A sensor lead on a robot tool is joined by an M12 feed-through coupler, which needs a fixed upright wall. Datum: the top of the carrier plate; the coupler's axis is horizontal.

- Coupler: M16 wall thread, 19 mm flange on one side and a 19 mm hexagon nut on the other. Its axis lies 32.5 mm above the plate. On the flange's side, toward the carrier's threads, it stands out 13 mm from the wall.
- Carrier: two M4 threads, 12 mm apart, in a line parallel to the wall and 15 mm from its near face.
- Someone will tug the lead: allow 50 N along the coupler's axis.
- Room: 40 mm wide and 50 mm high.
- Coolant spray.
- 400 a year.

A wall and a foot at a right angle make one bent strip: 3 mm S355, laser cut, bent once and zinc plated.

The strip is 32 mm wide, which leaves 7.9 mm beside the 16.2 mm hole, and the nut and flange bear fully at the sides. Above the hole the wall ends after 3 mm, at 43.6 mm from the plate.

A 50 N tug bends the foot at its screw holes by about 50 x 31 = 1,550 Nmm. Over a section modulus of 34.5 mm³ that is 45 MPa, so no gusset is needed. The inside bend radius equals the sheet's thickness.

The foot has two 4.5 mm holes for the M4 screws. They sit close behind the coupler's rear end, so the bracket is screwed down first and the coupler is put in afterwards. The corners are rounded, because leads pass close by.

The model, in CadQuery:

```python
"""Coupler bracket."""

import cadquery as cq

PORT_D = 16.2
TAB_T, TAB_FOOT, TAB_SCREWS = 3, 20, [(-6, -12), (6, -12)]  # sheet thickness, flat length of the foot, and its screw holes; the bend starts at y = 0
COUPLER_RISE = 32.5
COUPLER_W = 32
CLEAR = {2.5: 2.9, 3: 3.4, 4: 4.5, 5: 5.5, 6: 6.6, 8: 9}

width = COUPLER_W
rise = COUPLER_RISE
hole = PORT_D

t = TAB_T
top = rise + hole / 2 + t

# foot, square bend of inner radius t, and cheek
bracket = (
    cq.Workplane("YZ")
    .moveTo(-TAB_FOOT, 0)
    .lineTo(0, 0)
    .tangentArcPoint((2 * t, 2 * t), relative=False)
    .lineTo(2 * t, top)
    .lineTo(t, top)
    .lineTo(t, 2 * t)
    .tangentArcPoint((0, t), relative=False)
    .lineTo(-TAB_FOOT, t)
    .close()
    .extrude(width / 2, both=True)
)
bracket = bracket.edges("|Z and <Y").fillet(3)
bracket = bracket.edges("|Y and >Z").fillet(1.5)

screws = cq.Workplane("XY").pushPoints(TAB_SCREWS).circle(CLEAR[4] / 2).extrude(t)
port = cq.Workplane("XZ").center(0, rise).circle(hole / 2).extrude(-2 * t)

result = bracket.cut(screws).cut(port)
```
